The fixed body of a robot joint reducer. It bolts to the arm and takes the reaction of 40 loose pins. Depths run from the joint's output face toward the motor.

- Arm: a 208 H7 bore, in front of a flange whose front face is at depth 67; twelve M10 screws on a 226 mm circle, 30° apart from 0°; 8 mm dowel on that circle at 165°. The body must come off without prying.
- Motor adapter: slides over the rear pilot, also 208 mm, sealed by 2 mm cord.
- Pins: up to 7.005 mm, 24 long, centres on a 165 mm circle, free to turn, up to 4.6 kN each.
- Lobed discs between the pins sweep 164 mm.
- Two bearings, 198 mm outside and 18 wide, seat at depths 44 and 68.2, facing away from each other.
- Shaft seal 200 × 10, front at depth 16.
- Torque 5,390 N m in an emergency stop.
- Dusty indoor air; 5,000 a year.

One inner ring does three jobs: its two faces are the bearings' shoulders, and its bore holds the pins. A pin's 4.6 kN on 7 × 12 mm of groove is 55 MPa, so ductile iron will do, sand-cast and turned.

The grooves are 7.006 mm wide, so the largest pin still turns, and their floors keep the pins on the 165 mm circle. The ring's bore of 164.4 mm clears the lobes by 0.2 mm and reaches 0.3 mm past each pin's middle. As drawn, that narrows the grooves' mouths to 6.97 mm, but the form wheel passes through them and opens them to 7.006 mm. So the discs, not the ring, keep the pins from falling inward: they go in before the pins, and the pins come out before them.

The flange is 244 mm across, just enough for M10 heads that reach 242 mm, and 13 mm thick. Two M10 threads in it jack the body off. The wall over the front bearing is 4.7 mm, and 3.5 mm is left under the O-ring groove.

Undercuts let the wheel grind each seat up to its shoulder. Blackening protects the iron without the build-up of paint on the pilots.

The model, in build123d:

```python
"""Housing. z = 0 is the joint's output face and the motor's side lies below it, so a depth of 67 is z = -67."""

import math
from build123d import *

CRANK_ANGLE = 57.5  # the way the front disc is thrown off centre, as drawn; the pins are placed to mesh with it
PINS, PIN_D, PIN_CIRCLE = 40, 7, 165
GROOVE_D = PIN_D + 0.006  # the largest grade of pin still turns in its groove
GROOVE_CIRCLE = PIN_CIRCLE + PIN_D - GROOVE_D  # the grooves' floors hold the pins on the pin circle
LOBES = PINS - 1
DISC_W = 12
PIN_L = 2 * DISC_W
LOBE_PHASE = 90 / LOBES  # a quarter pitch, so that a disc turned over meshes half an orbit on
PIN_PHASE = (CRANK_ANGLE + LOBES * LOBE_PHASE) / PINS
END_PLAY = 0.2  # of the pins between the bearings' outer rings
RING_Z, RING_W, RING_BORE = -44, PIN_L + END_PLAY, 164.4  # the housing's pin ring
RING_REAR_Z = RING_Z - RING_W
MAIN_OD = 198
RING_SEAT_D = MAIN_OD - 0.04
FLANGE_D, FLANGE_Z, FLANGE_T, FLANGE_FILLET = 244, -67, 13, 1
BODY_D, MOUTH_Z = 207.4, -15.5
PILOT_D, PILOT_Z = 208, -53  # pilot 208 h7 for the robot's link
HOUSING_REAR_Z = -90
O_RING_Z, O_RING_W, O_RING_DEPTH = -84, 2.7, 1.5  # groove for the motor adapter's 2 mm cord, ISO 3601
BOLTS, BOLT_CIRCLE, BOLT_HOLE_D, BOLT_SINK_D = 12, 226, 11, 11.6  # clearance for M10, ISO 273
JACK_D, JACK_SINK_D, JACK_ANGLE = 10, 10.6, 15  # M10 jacking threads
FLANGE_DOWEL_D, FLANGE_DOWEL_ANGLE = 8, 165  # for the link's dowel 8 m6, ISO 8734
SEAL_OD, SEAL_Z, SEAL_W = 200, -16, 10  # a seal that is supplied to order
MOUTH_LEAD = 1.2
EDGE = 0.5  # chamfer on edges and mouths
LEAD = 1  # length of the lead-in of seats
RELIEF_W, RELIEF_DEPTH, RELIEF_R = 1.2, 0.3, 0.5  # the wheel's run-out at ground shoulders


def polar(radius, angle):
    return radius * math.cos(math.radians(angle)), radius * math.sin(math.radians(angle))


PIN_ANGLES = [PIN_PHASE + k * 360 / PINS for k in range(PINS)]
GROOVE_PLACES = [polar(GROOVE_CIRCLE / 2, angle) for angle in PIN_ANGLES]
BOLT_PLACES = [polar(BOLT_CIRCLE / 2, k * 360 / BOLTS) for k in range(BOLTS)]
JACK_PLACES = [polar(BOLT_CIRCLE / 2, JACK_ANGLE + turn) for turn in (0, 180)]
FLANGE_DOWEL_PLACE = polar(BOLT_CIRCLE / 2, FLANGE_DOWEL_ANGLE)


def half_section(*corners):
    """A sketch to revolve about z, through corners (radius, z); a third number rounds that corner."""
    with BuildSketch(Plane.XZ) as section:
        with BuildLine():
            Polyline(*[corner[:2] for corner in corners], close=True)
        make_face()
        for radius, z, rounding in [corner for corner in corners if len(corner) == 3]:
            fillet(section.vertices().sort_by_distance((radius, z, 0))[0], rounding)
    return section.sketch


def relief(radius, z, toward, into):
    """Corners of the undercut where a seat meets its shoulder at z, from the seat on. toward: the seat's way along z; into: the metal's way along the radius."""
    floor = radius + into * RELIEF_DEPTH
    return [(radius, z + toward * RELIEF_W), (floor, z + toward * RELIEF_W / 2), (floor, z, RELIEF_R)]


FLANGE_REAR_Z = FLANGE_Z - FLANGE_T
HOUSING_OUTSIDE = [
    (BODY_D / 2 - 0.2, MOUTH_Z), (BODY_D / 2, MOUTH_Z - 0.2),
    (BODY_D / 2, PILOT_Z + EDGE), (PILOT_D / 2, PILOT_Z), (PILOT_D / 2, FLANGE_Z, FLANGE_FILLET),
    (FLANGE_D / 2 - EDGE, FLANGE_Z), (FLANGE_D / 2, FLANGE_Z - EDGE),
    (FLANGE_D / 2, FLANGE_REAR_Z + EDGE), (FLANGE_D / 2 - EDGE, FLANGE_REAR_Z),
    (PILOT_D / 2, FLANGE_REAR_Z, FLANGE_FILLET), (PILOT_D / 2, HOUSING_REAR_Z + LEAD), (PILOT_D / 2 - EDGE, HOUSING_REAR_Z)]
HOUSING_INSIDE = [
    (SEAL_OD / 2 + MOUTH_LEAD, MOUTH_Z), (SEAL_OD / 2, MOUTH_Z - 2 * LEAD), (SEAL_OD / 2, SEAL_Z - SEAL_W),
    (RING_SEAT_D / 2 + 0.3, SEAL_Z - SEAL_W), (RING_SEAT_D / 2, SEAL_Z - SEAL_W - LEAD), *relief(RING_SEAT_D / 2, RING_Z, 1, 1),
    (RING_BORE / 2, RING_Z), (RING_BORE / 2, RING_REAR_Z),
    *relief(RING_SEAT_D / 2, RING_REAR_Z, -1, 1)[::-1], (RING_SEAT_D / 2, HOUSING_REAR_Z + LEAD), (RING_SEAT_D / 2 + EDGE, HOUSING_REAR_Z)]

with BuildPart() as housing:
    revolve(half_section(*HOUSING_OUTSIDE, *reversed(HOUSING_INSIDE)), Axis.Z)
    with BuildSketch(Plane.XZ):
        with Locations((PILOT_D / 2 - O_RING_DEPTH, O_RING_Z)):
            Rectangle(2 * O_RING_DEPTH, O_RING_W, align=(Align.MIN, Align.MAX))
    revolve(axis=Axis.Z, mode=Mode.SUBTRACT)
    with BuildSketch(Plane.XY.offset(RING_Z)):  # half-round grooves for the pins, form-ground from the ground seats
        with Locations(*GROOVE_PLACES):
            Circle(GROOVE_D / 2)
    extrude(amount=-RING_W, mode=Mode.SUBTRACT)
    with Locations(Plane.XY.offset(FLANGE_Z)):
        with Locations(*BOLT_PLACES):
            CounterSinkHole(BOLT_HOLE_D / 2, BOLT_SINK_D / 2, FLANGE_T, 90)
        with Locations(*JACK_PLACES):
            CounterSinkHole(JACK_D / 2, JACK_SINK_D / 2, FLANGE_T, 90)
        with Locations(FLANGE_DOWEL_PLACE):
            CounterSinkHole(FLANGE_DOWEL_D / 2, FLANGE_DOWEL_D / 2 + EDGE, FLANGE_T, 90)

result = housing.part
```
